The head on top of a stacker crane's mast is a welded box. This part closes it and carries everything above. Datum: the mast's middle; x runs forward, y across.

- Joins two side plates with outer faces at y −205 and +120, from x −520 to 840, and a cross plate at x 840 to 860 that reaches from y −380 to +120.
- Four guide-roller seats, bases 340 × 90 mm, centred at (−335, ±152.6), (455, −152.6) and (660, +152.6). Each has four M12 bolts at ±145 and ±25. Side force 1.2 kN per roller.
- Two rail catches: M12 bolts at (65 and 125, −105) and (355 and 415, +105).
- The mast's two guide rails rise past the lid's underside at x 460 to 500, with their inner faces at y ±210.
- Hoist rope's fixed end: M24 rod at (900, −334) under a 66 mm load cell, 11.9 kN, peak 22.5 kN. Its cable goes down at (780, −100).
- 20 a year.

Everything on the head must stand on one level face, so the lid is a single plate: S355, 25 mm thick, laser-cut, then drilled and tapped.

The rope's end sets the thickness. It hangs 40 mm in front of the cross plate, so the peak of 22.5 kN bends the lid with 900 N m. Over an effective width of 124 mm, which is the load cell plus 40 mm on the inner side and the 18 mm left to the lid's edge on the outer, that is 900,000/12,900 = 70 MPa. The plate also gives the M12 bolts 25 mm of thread, so no nuts are needed inside the box.

The outline follows the loads. The rear part runs to y ±209, because the roller seats overhang the side plate at +120. It can go no wider, as the guide rails stand 1 mm outside it. In front, an ear reaches out to y −385 for the rope alone. Its outer corners have radii of 10 and 30 mm. A 26 mm hole takes the rod and a 40 mm hole the cable.

The part in build123d (millimetres):

```python
"""Head lid."""

from collections import namedtuple
from build123d import *

def grid(xs, ys):
    return [(x, y) for x in xs for y in ys]


CLEAR = {3: 3.2, 4: 4.5, 6: 6.6, 8: 9, 10: 11, 12: 13.5, 14: 16, 16: 17.5, 20: 22, 24: 26}  # clearance holes, to ISO 273 except for M14
PLAY = 0.1
Bearing = namedtuple("Bearing", "bore outside width race")
SHEAVE_BEARING = Bearing(60, 110, 22, 84)  # 6212
HEAD_ROLLER_D = 205
TOP_RAIL_SIZE = 100
SHEAVE_R = 250
SPACER_W = 16
HUB_W = 2 * SHEAVE_BEARING.width + SPACER_W
FALL_X, SHEAVE_Y = 900, 166
ANCHOR_Y = SHEAVE_Y - 2 * SHEAVE_R
HEAD_Y = (-205, SHEAVE_Y - HUB_W / 2 - SPACER_W)
HEAD_BACK = -520
HEAD_LID_T = 25
HEAD_ROLLER_Y = TOP_RAIL_SIZE / 2 + PLAY + HEAD_ROLLER_D / 2
SEAT_BOLTS = grid((-145, 145), (-25, 25))
HEAD_ROLLERS = [(-335, -1), (-335, 1), (455, -1), (660, 1)]
RAIL_CATCHES, CATCH_Y, CATCH_BOLTS = [(95, -1), (385, 1)], 60, [(-30, 45), (30, 45)]
LID_HOLE = (780, -100)


def outline(points, plane=Plane.XY):
    """A sketch through corners (x, y), or (x, y, radius) where they are rounded."""
    if sum(a[0] * b[1] - a[1] * b[0] for a, b in zip(points, points[1:] + points[:1])) < 0:
        points = points[::-1]
    with BuildSketch(plane) as sketch:
        Polygon(*[p[:2] for p in points], align=None)
        for x, y, radius in (p for p in points if len(p) > 2 and p[2]):
            fillet(sketch.vertices().sort_by_distance((x, y, 0))[0], radius)
    return sketch.sketch


def prism(points, length, plane=Plane.XY, mode=Mode.ADD):
    extrude(outline(points, plane), length, dir=plane.z_dir, mode=mode)


def rod(d, z0, z1, spots=((0, 0),), plane=Plane.XY, mode=Mode.ADD):
    with BuildSketch(plane.offset(z0)) as sketch:
        with Locations(*spots):
            Circle(d / 2)
    extrude(sketch.sketch, z1 - z0, dir=plane.z_dir, mode=mode)


def holes(d, spots=((0, 0),), z0=-700, z1=700, plane=Plane.XY):
    rod(d, z0, z1, spots, plane, Mode.SUBTRACT)


near, far = HEAD_Y[0] - 4, HEAD_Y[1]
with BuildPart() as p:
    prism([(HEAD_BACK, near), (730, near), (770, -385, 10), (960, -385, 30), (995, -230, 30), (880, -70), (880, far), (840, -near), (HEAD_BACK, -near)], HEAD_LID_T)
    holes(CLEAR[24], [(FALL_X, ANCHOR_Y)])
    holes(40, [LID_HOLE])
    holes(12, [(x + dx, s * (CATCH_Y + dy)) for x, s in RAIL_CATCHES for dx, dy in CATCH_BOLTS])
    holes(12, [(x + dx, s * HEAD_ROLLER_Y + dy) for x, s in HEAD_ROLLERS for dx, dy in SEAT_BOLTS])

result = p.part
```
